Closing the back of a camera holder, this piece keeps a 59 × 41 × 21 mm camera in place against a foam pad that pushes it rearward with 17 N, and leaves its 48 × 35 mm screen, centred at y = 2.5, in view. Measured from a point 2 mm behind the middle of the camera's back (x forward, y toward the closed side), the holder has 2 mm shelves at z = ±20.8 to ±22.8, ending at y = −4.5 above and −16 below, each with a notch 5.2 mm deep at x = 10 to 16.4. The shelves start at x = 4, and the closed side's wall, with its inner face at y = 29.8, starts at x = 2; above z = 20.8, shelf and wall are cut away from y = 14 on, up to x = 16.4. M2 threads are at y = 34.3, z = −20 (face at x = 2) and at x = 12.2, y = 33 (face at z = 20.8). The camera's other end, at y = −29.5, is open and must be blocked too, on 200 units a year.

The pad's 17 N has to be held near the camera's middle, where the 2 mm shelves are too thin for screw inserts. Two hooks, one above and one below, therefore slide into the shelves' notches, with 1.5 mm ramps to start them. Two countersunk M2 screws, in a corner lug and a top tab, stop the frame from sliding back.

A nest of 59.6 × 41.6 mm gives the camera 0.3 mm a side. It is open toward the closed side of the holder, so the frame can slide over the camera onto its hooks.

The 47 × 34 mm window overlaps the screen's edge by 0.5 mm all round. A tapered cheek, 10 mm long, stands at y = −29.8 and blocks the camera's free end.

I print it in PETG on its flat rear face. Only the hooks need support. The wall behind the camera is 2 mm, and the rear edges are chamfered, by 1 mm outside and 0.5 mm round the window.

CAD program (build123d, mm):

```python
"""Window frame. Origin: behind the camera's middle, on the rear face."""

from build123d import *

WALL = 2.0
PUSH = 0.2  # a side, between prints that push together
M2_CLEAR = 2.4
M2_SINK = 4.6
CAMERA_W = 59.0
CAMERA_H = 41.0
CAMERA_PLAY = 0.3
NEST_W, NEST_H = CAMERA_W + 2 * CAMERA_PLAY, CAMERA_H + 2 * CAMERA_PLAY
FRAME_T = 3.8
FRAME_R = 2.5
FRAME_EDGE = 1.0
WINDOW_W, WINDOW_H, WINDOW_Y, WINDOW_R = 47.0, 34.0, 2.5, 2.0
CHEEK_L, CHEEK_ROOT, CHEEK_TIP = 10.0, 29.0, 17.0
LUG_Y, LUG_Z, LUG_D = 34.3, -20.0, 7.2
SHELF_ENDS = {1: -4.5, -1: -16.0}  # above, it leaves the shutter free; below, it takes the shutter's press
HOOK_X, HOOK_TIP, HOOK_L, HOOK_RAMP, STRAP_ROOT, STRAP_TIP = 10.0, 16.0, 5.0, 1.5, 9.0, 5.5
TOP_SCREW = (12.2, 33.0)
TOP_TAB_Y = 20.0


def block(xs, ys, zs, mode=Mode.ADD):
    """A box between two values on each axis."""
    with Locations(tuple(sum(ends) / 2 for ends in (xs, ys, zs))):
        Box(*(abs(b - a) for a, b in (xs, ys, zs)), mode=mode)


def outline(plane, points):
    with BuildSketch(plane) as sketch:
        with BuildLine():
            Polyline(*points, close=True)
        make_face()
    return sketch.sketch


edge, top = NEST_W / 2, NEST_H / 2 + WALL
with BuildPart() as frame:
    with BuildSketch(Plane.YZ):
        RectangleRounded(NEST_W + 2 * WALL, 2 * top, FRAME_R)
    extrude(amount=FRAME_T)
    chamfer(frame.faces().sort_by(Axis.X)[0].edges(), FRAME_EDGE)
    # Nest for the camera, open toward the holder's closed side so that the frame slides over it
    with BuildSketch(Plane.YZ.offset(WALL)):
        with Locations((WALL, 0)):
            RectangleRounded(NEST_W + 2 * WALL, NEST_H, 1)
    extrude(amount=FRAME_T, mode=Mode.SUBTRACT)
    block((WALL, FRAME_T), (edge - PUSH, edge + WALL), (-top, top), Mode.SUBTRACT)
    # Window for its screen
    with BuildSketch(Plane.YZ):
        with Locations((WINDOW_Y, 0)):
            RectangleRounded(WINDOW_W, WINDOW_H, WINDOW_R)
    extrude(amount=WALL, mode=Mode.SUBTRACT)
    chamfer(frame.faces().sort_by(Axis.X)[0].inner_wires().sort_by(SortBy.LENGTH)[-1].edges(), 0.5)
    # Corner lug
    with BuildSketch(Plane.YZ):
        with Locations((LUG_Y, LUG_Z)):
            Circle(LUG_D / 2)
            Rectangle(LUG_Y - edge, 2 * (top + LUG_Z), align=(Align.MAX, Align.CENTER))
    extrude(amount=WALL)
    with Locations(Plane((0, LUG_Y, LUG_Z), z_dir=(-1, 0, 0))):
        CounterSinkHole(M2_CLEAR / 2, M2_SINK / 2, WALL, counter_sink_angle=90)
    # Cheek at the camera's free end
    cheek = [(FRAME_T, -CHEEK_ROOT / 2), (FRAME_T + CHEEK_L, -CHEEK_TIP / 2), (FRAME_T + CHEEK_L, CHEEK_TIP / 2), (FRAME_T, CHEEK_ROOT / 2)]
    extrude(outline(Plane.XZ.offset(edge), cheek), WALL, dir=(0, -1, 0))
    # Ramped hooks above and below the camera; the pad keeps them tight on the shelves
    for side, end in SHELF_ENDS.items():
        stem, tip = end - PUSH, end + HOOK_L
        strap = [(FRAME_T, stem - STRAP_ROOT), (FRAME_T, stem), (HOOK_X, stem), (HOOK_X, tip - HOOK_RAMP),
                 (HOOK_X + HOOK_RAMP, tip), (HOOK_TIP, tip), (HOOK_TIP, stem - STRAP_TIP)]
        extrude(outline(Plane.XY.offset(side * NEST_H / 2), strap), WALL, dir=(0, 0, side))
    # Tab for the top screw
    root, far = edge - PUSH, TOP_SCREW[1] + HOOK_TIP - TOP_SCREW[0]
    tab = [(FRAME_T, TOP_TAB_Y), (FRAME_T, root), (FRAME_T + far - root, far), (HOOK_TIP, far), (HOOK_TIP, root - 3)]
    extrude(outline(Plane.XY.offset(NEST_H / 2), tab), WALL, dir=(0, 0, 1))
    with Locations((*TOP_SCREW, top)):
        CounterSinkHole(M2_CLEAR / 2, M2_SINK / 2, WALL, counter_sink_angle=90)

result = frame.part
```
